- Hangs a 0.6 kg safety laser scanner under the chassis plate of a floor vehicle. Its beam must be levelled at assembly.
- Datum: the plate's underside and the scanner's flat back.
- Scanner: 80 mm wide, underside 44 below the plate. Two M4 threads, 7 deep, in its back, 9 each side of the middle and 30 below the plate.
- The scanner's body ends 2 below the plate. Its head, 60 across, goes on up through a 64 mm hole in the plate, centred 40 in front of the back.
- Its two plugs, 12 across, stick out of the same back, 28 to one side, 16 and 35 below the plate.
- Chassis plate: two M6 threads, 9 each side, 22 behind the scanner's back.
- Nothing may hang lower than the scanner.
- Shocks from floor sills; damp floors.
- 240 a year.

Back and plate stand at right angles, so an angle with one bend joins them: 3 mm S235, laser-cut and zinc-plated.

The plugs set the width. Their edge is 22 from the middle; at 36 wide the bracket ends at 18 and leaves 4 mm for the connectors. The leg is 42 long. At 44 it would end level with the scanner's underside while the screws sit in the middle of their slots, but with the scanner raised it would hang up to 1.25 mm lower, which isn't allowed; at 42 it ends 0.75 higher even then.

The two M4 holes are upright slots, 4.5 x 6.5. Each screw can move 1.25 mm up or down; over their 18 mm spacing that alone would tilt the scanner sideways by up to 8 degrees, but its body, 40 to either side and 2 below the plate, touches the plate at just under 3. Fore and aft the slots do nothing; there the beam is only as level as the bend is square. Each degree of error lifts or drops it 17.5 mm per metre, and the bracket alone can't correct that. So where the beam needs it, a tapered steel shim, zinc-plated too, goes between foot and plate: 36 x 24, 0.5 mm thick at the thin edge, with two 6.6 holes 18 apart on the middle line. A taper of 0.2 or 0.4 mm over the 24 corrects about half a degree or one degree, up or down as the shim is turned. With a bend up to one degree out, at most a quarter degree is left, or 4.4 mm per metre. The shim lowers the scanner by 0.3 to 1.1 mm, which the slots take back; with a thin edge of 1 mm it could be 1.6, more than their 1.25. The foot, 34 long, points away from the scanner, so a key reaches its two M6 screws from below.

The part in FreeCAD (millimetres):

```python
"""Scanner bracket."""

import math

import FreeCAD as App
import Part
from FreeCAD import Vector

Z_PLATE = 170
ANGLE_T, ANGLE_FOOT, ANGLE_HOLE = 3, 34, 22
SCANNER_Z = (126, 168, 212)
SCANNER_SCREW = 9
SCANNER_SCREW_Z = 140
LEG_SHORT = 2  # the leg ends this far above the scanner's underside, as the slots let the scanner rise 1.25
CLEAR = {3: 3.4, 4: 4.5, 5: 5.5, 6: 6.6, 8: 9, 10: 11}
SIDES = (-1, 1)


def hanger(half, drop, foot_holes):
    """An angle that hangs under the chassis plate: its foot points to -x, its leg's outer face lies on x = 0."""
    t = ANGLE_T
    inside, outside = t, 2 * t  # bend radii
    c = -outside  # x and z of the bend's centre

    def point(x, z):
        return Vector(x, -half, z)

    def bend(r):
        k = r * math.sqrt(0.5)
        return Part.Arc(point(c + r, c), point(c + k, c + k), point(c, c + r)).toShape()

    def line(a, b):
        return Part.LineSegment(point(*a), point(*b)).toShape()

    section = Part.Wire([
        line((0, -drop), (0, c)),
        bend(outside),
        line((c, 0), (-ANGLE_FOOT, 0)),
        line((-ANGLE_FOOT, 0), (-ANGLE_FOOT, -t)),
        line((-ANGLE_FOOT, -t), (c, -t)),
        bend(inside),
        line((-t, c), (-t, -drop)),
        line((-t, -drop), (0, -drop)),
    ])
    angle = Part.Face(section).extrude(Vector(0, 2 * half, 0))
    for k in SIDES:
        angle = angle.cut(Part.makeCylinder(CLEAR[6] / 2, t + 2, Vector(-ANGLE_HOLE, k * foot_holes, -t - 1)))
    return angle


def slot(y, z, length, width):
    """An upright slot through the leg, centred on y and z."""
    r = width / 2
    h = (length - width) / 2
    x = 1
    a, b = Vector(x, y + r, z - h), Vector(x, y + r, z + h)
    c, d = Vector(x, y - r, z + h), Vector(x, y - r, z - h)
    outline = Part.Wire([
        Part.LineSegment(a, b).toShape(),
        Part.Arc(b, Vector(x, y, z + h + r), c).toShape(),
        Part.LineSegment(c, d).toShape(),
        Part.Arc(d, Vector(x, y, z - h - r), a).toShape(),
    ])
    return Part.Face(outline).extrude(Vector(-ANGLE_T - 2, 0, 0))


bracket = hanger(SCANNER_SCREW + 9, Z_PLATE - SCANNER_Z[0] - LEG_SHORT, SCANNER_SCREW)
# slots to level the scan plane sideways; a tapered shim on the foot levels it fore and aft
for k in SIDES:
    bracket = bracket.cut(slot(k * SCANNER_SCREW, SCANNER_SCREW_Z - Z_PLATE, CLEAR[4] + 2, CLEAR[4]))

result = bracket
Part.show(result)
```
